- A robot's deck is a 2 mm aluminium sheet that closes its body on a foam seal. Along both long edges the sheet tends to lift between its screws. This part keeps one edge down.
- Seal: 3 mm foam, squeezed to 2 mm. It pushes up with roughly 0.2 N per mm of edge, and must stay squeezed everywhere.
- Deck screws: the nearest ones hold the sheet 236 mm to each side of the body's middle, so 472 mm lie between them.
- Room under the sheet, from the body's centre line: a cross wall ends at 126 mm, and a rail begins at 152 mm. Lengthwise it is free from 450 mm ahead of the middle to 540 mm behind it. Depth: 30 mm.
- No holes through the deck, which must stay tight.
- Damp air. 60 a year.

Stiffness over a long, narrow strip is all that is asked, and a stock angle has it. I take 20 x 20 x 2 mm in aluminium 6063, sawn to 980 mm, which leaves 5 mm free at each end. One leg lies flat against the deck and gives a 20 mm wide face for glue, so no screw pierces the sheet. The other stands down and does the stiffening. The 20 mm leg also fits the 26 mm between cross wall and rail.

The angle's second moment of area is about 2,900 mm⁴. As a simple span of 472 mm under 0.2 N/mm it bows by 5wL⁴/384EI = 0.65 mm. The foam is squeezed by 1 mm, so it keeps contact even at mid-span. The real bow is smaller, as the rib runs on past the screws and the deck stiffens it.

It needs no drilling, bending or paint.

CAD program (build123d, mm):

```python
"""Deck rib."""

from functools import cache
from build123d import *

PANEL_T = 2
DECK_RIB = 20
DECK_RIB_Y = (-445, 535)


def outline(corners):
    """A sketch through corners (x, y), or (x, y, radius) where one is rounded."""
    with BuildSketch() as sketch:
        Polygon(*[c[:2] for c in corners], align=None)
        for x, y, radius in (c for c in corners if len(c) > 2 and c[2]):
            fillet(sketch.vertices().sort_by_distance((x, y, 0))[0], radius)
    return sketch.sketch


@cache
def make_deck_rib():
    """An angle that keeps the deck's edge flat on its gasket. z runs forward from its rear end, not from the body's middle; its outer corner is at x = y = 0."""
    a, t = DECK_RIB, PANEL_T
    with BuildPart() as rib:
        extrude(outline([(0, 0), (a, 0), (a, t), (t, t), (t, a), (0, a)]), DECK_RIB_Y[1] - DECK_RIB_Y[0])
    return rib.part


result = make_deck_rib()
```
